This plate closes a robot's chassis tub and carries everything above it; 20 a year, in paint mist. Positions are x/y from the tub's centre, y rearward. Tub flanges take M6 at ±208/−262, −150, 150, 300. M8 posts stand at ±150/−270, ±150/−140 and ±85/325; the arm's 124 N m pulls 480 N on each of two posts. M5 feet: ±130/−331, ±98/372, ±125/−91, ±125/221, ±181/−200, 10, 220. M4 units: 102/−182, −102/−288, −20.5/40.5, −149.5/−50.5, −23/168, −147/102, 62/288, −62/256, −7/−130.5, −121/−151.5 and 12.5, 63.5, 78.5, 129.5/−141. A board takes M3 at 18 and 118/−20, 60, 140; a 60 mm scanner takes M3 at −242 and −202/412. Cables need 30 mm holes at 146/0, 68/−52, 68/172. Air needs 2,000 mm² ahead of y −290.

Once the tub is shut, nobody reaches the lid's underside, so everything mounted later must screw into the plate itself. That sets the thickness: 6 mm gives an M5 screw 1.2 diameters of thread. In 6061-T6 it stays light and taps cleanly.

The outline and large openings are laser cut. Threads and countersinks follow on a drilling jig.

The six posts go on first, with M8 screws from below, so they get plain 9 mm holes. So does the scanner, through 3.4 mm holes. The eight flange screws are countersunk; their heads take about 3.6 mm of the 6.

The plate is 432 mm wide. At the rear right it runs out into a rounded lobe under the scanner. Five slots of 40 × 14 mm at the nose give about 2,600 mm² for the air.

CAD program (FreeCAD, mm):

```python
"""Chassis lid."""

import math
import FreeCAD as App
import Part
from FreeCAD import Vector

CLEAR = {3: 3.4, 6: 6.6, 8: 9.0}
SUNK_HEAD, SUNK = 2.24, 0.2  # ISO 10642 head in diameters, and how far it lies under the face
ARM_Y = -205
TUB_X, TUB_Y, TUB_T, TUB_FLANGE = 195, 345, 3, 18
TUB_SCREW_X, TUB_SCREW_Y = 208, (-262, -150, 150, 300)
LID_T = 6
SCANNER_WIDE, SCANNER_SCREWS = 60, 40
REAR_SCANNER = (-222, 412)
RAIL_X, RAIL_SCREW_Y = 181, (-200, 10, 220)
FOOT_SCREWS = {"chin": [(-130, -331), (130, -331)], "console": [(-98, 372), (98, 372)]}
BULKHEAD_Y = (-112, 200)
STAND_POST_SPACING = (300, 130)
MAST_STAND_X, MAST_STAND_Y = 85, 325
BOXES = {
    "Arm controller": ((0, -235), (190, 130, 70)),
    "Computer": ((-85, -5), (115, 115, 50)),
    "Router": ((-85, 135), (110, 90, 30)),
    "Converter": ((0, 272), (110, 56, 26)),
    "Safety relay": ((-64, -141), (100, 45, 70)),
}
POWER_AT = (68, 60)
POWER_HOLES = (100, 160)
GROMMETS = [(146, 0), (68, -52), (68, 172)]
AIR_SLOT, AIR_SLOT_Y, AIR_SLOT_X = (40, 14, 6), -311, range(-100, 101, 50)
CONTACTOR_EARS, CONTACTOR_AT = 51, ((104, -141), (38, -141))


def corners(dx, dy, x=0.0, y=0.0):
    return [(x + i * dx / 2, y + j * dy / 2) for i in (-1, 1) for j in (-1, 1)]


def oblong(w, h, r, x=0.0, y=0.0):
    """The corners of a rectangle about (x, y)."""
    return [(x + i * w / 2, y + j * h / 2, r) for i, j in ((-1, -1), (1, -1), (1, 1), (-1, 1))]


def outline(points):
    """A face through (u, v, radius) rounded corners."""
    arcs = []
    for k, (u, v, r) in enumerate(points):
        corner = Vector(u, v, 0)
        before = Vector(*points[k - 1][:2], 0) - corner
        after = Vector(*points[(k + 1) % len(points)][:2], 0) - corner
        half = before.getAngle(after) / 2
        before.normalize()
        after.normalize()
        inward = before + after
        inward.normalize()
        reach = r / math.tan(half)
        middle = corner + inward * (r / math.sin(half) - r)
        arcs.append((corner + before * reach, middle, corner + after * reach))

    edges = []
    for k, (start, middle, end) in enumerate(arcs):
        edges.append(Part.Arc(start, middle, end).toShape())
        edges.append(Part.LineSegment(end, arcs[(k + 1) % len(arcs)][0]).toShape())
    return Part.Face(Part.Wire(edges))


def through(at, d):
    return Part.makeCylinder(d / 2, LID_T, Vector(*at, 0))


def countersunk(at, size):
    r = CLEAR[size] / 2
    sink_r = round(SUNK_HEAD * size + 2 * SUNK, 2) / 2
    deep = sink_r - r
    shank = Part.makeCylinder(r, LID_T - deep, Vector(*at, 0))
    head = Part.makeCone(r, sink_r, deep, Vector(*at, LID_T - deep))
    return shank.fuse(head)


def box_screws(name):
    (x, y), (wide, long, _) = BOXES[name]
    return [(x + side * (wide / 2 + 7), y + side * (long / 2 - 12)) for side in (-1, 1)]


def bulkhead_feet(y):
    return [(x, y + 21) for x in (-125, 125)]


STAND_POSTS = corners(*STAND_POST_SPACING, 0, ARM_Y)
MAST_POSTS = [(side * MAST_STAND_X, MAST_STAND_Y) for side in (-1, 1)]
POWER_POSTS = [*corners(*POWER_HOLES), (-POWER_HOLES[0] / 2, 0), (POWER_HOLES[0] / 2, 0)]
LID_SCREWS = [(side * TUB_SCREW_X, y) for side in (-1, 1) for y in TUB_SCREW_Y]
RAIL_SCREWS = [(side * RAIL_X, y) for side in (-1, 1) for y in RAIL_SCREW_Y]
CONTACTOR_SCREWS = [(x + side * CONTACTOR_EARS / 2, y) for x, y in CONTACTOR_AT for side in (-1, 1)]


def lid_sheet():
    x, y = TUB_X + TUB_T + TUB_FLANGE, TUB_Y + 5
    sx, sy = REAR_SCANNER
    ear = SCANNER_WIDE / 2 + 3
    points = [
        (-x, -y, 25),
        (x, -y, 25),
        (x, y + 12, 25),
        (135, y + 12, 10),
        (110, 386, 10),
        (-165, 386, 8),
        (sx + ear + 4, sy + ear, 16),
        (sx - ear, sy + ear, 18),
        (sx - ear, sy - ear, 18),
        (-x, y - 25, 10),
    ]
    cuts = [through(p, CLEAR[8]) for p in STAND_POSTS + MAST_POSTS]
    cuts += [through(p, 30) for p in GROMMETS]
    cuts += [outline(oblong(*AIR_SLOT, u, AIR_SLOT_Y)).extrude(Vector(0, 0, LID_T)) for u in AIR_SLOT_X]
    return outline(points).extrude(Vector(0, 0, LID_T)).cut(cuts)


def lid_holes():
    sized = [(p, 5) for places in (*FOOT_SCREWS.values(), RAIL_SCREWS, *map(bulkhead_feet, BULKHEAD_Y)) for p in places]
    sized += [(p, 4) for places in (*map(box_screws, BOXES), CONTACTOR_SCREWS) for p in places]
    sized += [((POWER_AT[0] + x, POWER_AT[1] + y), 3) for x, y in POWER_POSTS]
    holes = [through(p, size) for p, size in sized]
    holes += [countersunk(p, 6) for p in LID_SCREWS]
    sx, sy = REAR_SCANNER
    holes += [through((sx + side * SCANNER_SCREWS / 2, sy), CLEAR[3]) for side in (-1, 1)]
    return holes


result = lid_sheet().cut(lid_holes())
Part.show(result)
```
